A microscope gets its 24 V supply and data line through a small box on its side, at the joint between its stand and an electronics box. Datum: the stand's rear edge, on the outer face of its sheet cover, level with the connectors' middle; x to the rear, z up, depth outward.

- The cover, 1.5 thick on the stand's 10 mm wall, reaches to x 10. Past it the electronics box's face lies 6 mm deeper, x 0 to 61, z −49 to 93.
- Leads pass on into that box at x 24, z 46.
- Snap-in power inlet: cut-out 26 × 62, flange 30 × 68. Snap-in data socket: cut-out 12 × 44, its plug 18 × 57. Both suit a 3 mm panel and need 29 mm behind its outer face, leads included.
- Indicator lamp: 10 mm hole.
- A port rim ends at x −47.
- Plugs are pushed in by hand.
- Make 25 a year.

The box must bridge two faces at different depths and hold two snap-in connectors. I mill it hollow from a 6061 block and paint it. At 25 a year this needs no tool, and the step in the rim is simply part of the milling.

- **Size:** 74 wide and 122 high. It stands 35 mm out, so 6 mm is left behind the connectors and their leads.
- **Rim:** the left half lies on the cover. From x 10.5 the rim is 6 mm deeper and lies on the electronics box, so the leads cross under cover.
- **Walls:** 3 mm, as the snap arms need.
- **Fixing:** only the stand has a thick wall to tap, so two M4 × 40 screws go through solid corners on the left. A plug pushed into the inlet presses the right half against the electronics box.
- **Face:** the connectors sit side by side, with 9 mm between the data plug and the inlet's flange. The lamp and three 7 mm vents are above them.

The model, in OpenSCAD:

```openscad
// Link box. Takes the microscope's supply and data line. It is open at the back, where its rim lies on the side cover and, past that, on the driver box, which is the brief's electronics box.
// Origin: the microscope's optical axis, on the floor; x to the rear, y into the stand, z up. The brief's datum lies at x 566, y -130, z 1024.

$fn = 96;
eps = 0.01;

SKIN = 1.5;  // stainless panels
CLEARANCE = 4.5;
COUNTERBORE = 8;
STAND_HALF = 128.5;
STAND_REAR = 566;
DRIVER_Y = -124;
LINK_BOX_X = [537, 611];
LINK_BOX_Z = [978, 1100];
LINK_BOX_DEPTH = 35;
LINK_BOX_WALL = 3;
LINK_VENTS = [[581, 1081], [593, 1081], [587, 1073]];
LINK_LAMP_AT = [557, 1072];
INLET_AT = [588, 1024];
DATA_AT = [555, 1024];
INLET_CUTOUT = [26, 62];
DATA_CUTOUT = [12, 44];

COVER_Y = -STAND_HALF - SKIN;
LINK_FACE = COVER_Y - LINK_BOX_DEPTH;
LINK_BOX_SCREWS = [[548, 986], [548, 1092]];
SCREW_SUNK = 3;

// Extrudes an (x, z) profile along Y.
module prism(ys) {
    translate([0, ys[1], 0])
        rotate([90, 0, 0])
            linear_extrude(ys[1] - ys[0])
                children();
}

module rect(size, r) {
    offset(r) square([size[0] - 2 * r, size[1] - 2 * r], center = true);
}

module drill(d, points, ys) {
    prism(ys)
        for (p = points) translate(p) circle(d = d);
}

// The inside, which leaves a boss around each screw.
module room() {
    left = LINK_BOX_X[0] + LINK_BOX_WALL;
    right = LINK_BOX_X[1] - LINK_BOX_WALL;
    low = LINK_BOX_Z[0] + LINK_BOX_WALL;
    high = LINK_BOX_Z[1] - LINK_BOX_WALL;
    boss = LINK_BOX_SCREWS[0][0] + 7;
    under = LINK_BOX_SCREWS[0][1] + 7;
    over = LINK_BOX_SCREWS[1][1] - 7;

    offset(r = 5) offset(delta = -5)
        offset(r = -3) offset(delta = 3)
            polygon([
                [boss, low], [right, low], [right, high], [boss, high],
                [boss, over], [left, over], [left, under], [boss, under]
            ]);
}

module box() {
    front_wall = [LINK_FACE - eps, LINK_FACE + LINK_BOX_WALL + eps];

    difference() {
        prism([LINK_FACE, DRIVER_Y])
            translate([(LINK_BOX_X[0] + LINK_BOX_X[1]) / 2, (LINK_BOX_Z[0] + LINK_BOX_Z[1]) / 2])
                rect([LINK_BOX_X[1] - LINK_BOX_X[0], LINK_BOX_Z[1] - LINK_BOX_Z[0]], 3);

        // step in the rim, from the side cover to the driver box
        translate([LINK_BOX_X[0] - 1, COVER_Y, LINK_BOX_Z[0] - 1])
            cube([
                STAND_REAR + 10.5 - LINK_BOX_X[0] + 1,
                DRIVER_Y - COVER_Y + 1,
                LINK_BOX_Z[1] - LINK_BOX_Z[0] + 2
            ]);

        prism([LINK_FACE + LINK_BOX_WALL, DRIVER_Y + 1]) room();

        // inlet and data connector
        prism(front_wall) {
            translate(INLET_AT) rect(INLET_CUTOUT, 3);
            translate(DATA_AT) rect(DATA_CUTOUT, 3);
        }
        drill(7, LINK_VENTS, front_wall);
        drill(10, [LINK_LAMP_AT], front_wall);

        // clearance holes for the screws, with their counterbores
        drill(CLEARANCE, LINK_BOX_SCREWS, [LINK_FACE + SCREW_SUNK - 0.5, COVER_Y + 1]);
        drill(COUNTERBORE, LINK_BOX_SCREWS, [LINK_FACE - eps, LINK_FACE + SCREW_SUNK]);
    }
}

box();
```
